We need the floor of a benchtop titration autosampler, 1,500 a year; it carries the whole machine, 12 kg plus 8 kg of load, and gets splashed with dilute acids. From the rack's axis, y to the rear, it lies inside a cover with a half-round front of radius 208.5 mm, sides straight to y 184 and a tail 257 wide to y 310; M4 threads are needed for feet at (±157, -112) and (±96, 262) and docks at (±118.5, 225 and 295), M4 screws pass up at (±40, 255) and at six points on radius 163 from 30°, and M5 at (±77, 226 and 298). A drive unit enters from below through a radius of 105 with an arm 102 wide to x 140, held by M4 screws on radius 112 (60° to 300°, every 60°) and at (147, ±40), with 4 mm dowels on radius 112 at 90° and 270°; cooling air enters ahead of y 201.

Everything here meets in one plane, so a flat sheet does it, with no bends. It is 2 mm stainless 304, laser-cut, which needs no coating against splashes, and one cut places every hole relative to the rack's axis.

An M4 thread cut in 2 mm would have fewer than three turns. The fifteen threaded points are therefore 5.4 mm holes for press nuts. Screws that only pass through get 4.5 and 5.5 mm holes. The dowel holes are 4.2 mm: the drive is placed to 0.1 mm a side and still drops out freely.

The outline stays 0.6 mm inside the cover's walls, with corners of 4 mm radius. The opening takes exactly the drive's shape, so at least 60 mm of sheet remain outside its arm and 103 mm on the far side. Air comes in through thirteen slots, 3 by 30 mm.

CAD program (build123d, mm):

```python
"""Chassis."""

import math
from build123d import *

CLEAR = {3: 3.4, 4: 4.5, 5: 5.5}
CLINCH_HOLE = 5.4


def polar(r, angle):
    return r * math.cos(math.radians(angle)), r * math.sin(math.radians(angle))


def corners(x, y, about=(0, 0)):
    return [(about[0] + i * x, about[1] + j * y) for j in (-1, 1) for i in (-1, 1)]


BASE_Z = 12
WALL = 3
BASE_R, SIDE_Y, REAR_Y, NOTCH_X = 211.5, 187, 313, 131.5
BOWL_AT = 163
SHELL_BOSSES = [polar(BOWL_AT, 30 + 60 * k) for k in range(6)]
CHASSIS_T = 2
CHASSIS_GAP = 0.6
FLOOR_Z = BASE_Z + CHASSIS_T
FEET = [(-157, -112), (157, -112), (-96, 262), (96, 262)]
BRACKET_T = 1.5
DRIVE_R = 105
DRIVE_ARM = (140, 51)
DRIVE_LAP = 14
DRIVE_SCREWS = [polar(DRIVE_R + DRIVE_LAP / 2, 60 * k) for k in range(1, 6)] + [(DRIVE_ARM[0] + DRIVE_LAP / 2, y) for y in (-40, 40)]
DRIVE_DOWELS = [polar(DRIVE_R + DRIVE_LAP / 2, a) for a in (90, 270)]
DOWEL_HOLE = 4.2
TOWER_PLATE_D = 102
TOWER_PLATE_Y = REAR_Y - TOWER_PLATE_D / 2
PILLARS = corners(77, 36)
PUMP_Y = 211
FRAME_H = 14
CASE_LENGTH = 70
PUMP_END = 2 * FRAME_H + CASE_LENGTH
DOCK_X, DOCK_Y = NOTCH_X + 3, PUMP_Y + PUMP_END / 2
DOCK_HOLES = [(-35, 16), (35, 16)]
PANEL_Y = 309
PANEL_HOLES = [(-40, 54), (40, 54)]


def oblong(x0, x1, y0, y1, r=0, plane=Plane.XY):
    with BuildSketch(plane) as sketch:
        with Locations(((x0 + x1) / 2, (y0 + y1) / 2)):
            RectangleRounded(x1 - x0, y1 - y0, r) if r else Rectangle(x1 - x0, y1 - y0)
    return sketch.sketch


def near(shapes, *points):
    return [min(shapes, key=lambda s: (s.center() - Vector(p)).length) for p in points]


def base_outline(inset, z=0, r=3, notch_r=3):
    """Half round in front, straight behind, with a notch for a pump in each rear corner."""
    side, notch = BASE_R - inset, NOTCH_X - inset
    with BuildSketch(Plane.XY.offset(z)) as sketch:
        with BuildLine():
            ThreePointArc((-side, 0), (0, -side), (side, 0))
            right = [(side, 0), (side, SIDE_Y - inset), (notch, SIDE_Y - inset), (notch, REAR_Y - inset)]
            Polyline(*right, *[(-x, y) for x, y in reversed(right)])
        make_face()
        inner = [(x, SIDE_Y - inset) for x in (-notch, notch)]
        fillet([v for v in sketch.vertices() if v.Y > 1 and v not in near(sketch.vertices(), *inner)], r)
        fillet(near(sketch.vertices(), *inner), notch_r)
    return sketch.sketch


PANEL_AT = Pos(0, PANEL_Y, FLOOR_Z) * Rot(0, 0, 180)
DOCKS_AT = [Pos(side * DOCK_X, DOCK_Y, BASE_Z - BRACKET_T) * Rot(0, 0, side * 90) for side in (1, -1)]


def spots(place, points):
    return [tuple((place * Pos(x, y)).position)[:2] for x, y in points]


PANEL_FIXINGS = spots(PANEL_AT, PANEL_HOLES)
DOCK_FIXINGS = [p for place in DOCKS_AT for p in spots(place, DOCK_HOLES)]
PILLAR_FIXINGS = spots(Pos(0, TOWER_PLATE_Y), PILLARS)
VENTS = [(x, 186) for x in range(-60, 61, 10)]


def drive_outline(grow):
    """The opening in the chassis, or grown by its lap the drive plate."""
    r, half = DRIVE_R + grow, DRIVE_ARM[1] + grow
    with BuildSketch() as sketch:
        Circle(r)
        add(oblong(0, DRIVE_ARM[0] + grow, -half, half, 4 + grow))
        fillet(near(sketch.vertices(), *[(math.sqrt(r ** 2 - half ** 2), y) for y in (-half, half)]), 6)
    return sketch.sketch


with BuildPart() as chassis:
    with BuildSketch():
        add(base_outline(WALL + CHASSIS_GAP, r=4, notch_r=4))
        add(drive_outline(0), mode=Mode.SUBTRACT)
        for places, d in ((FEET + DOCK_FIXINGS + DRIVE_SCREWS, CLINCH_HOLE), (SHELL_BOSSES + PANEL_FIXINGS, CLEAR[4]), (PILLAR_FIXINGS, CLEAR[5]), (DRIVE_DOWELS, DOWEL_HOLE)):
            with Locations(*places):
                Circle(d / 2, mode=Mode.SUBTRACT)
        with Locations(*VENTS):
            SlotOverall(30, 3, rotation=90, mode=Mode.SUBTRACT)
    extrude(amount=CHASSIS_T)

result = chassis.part
```
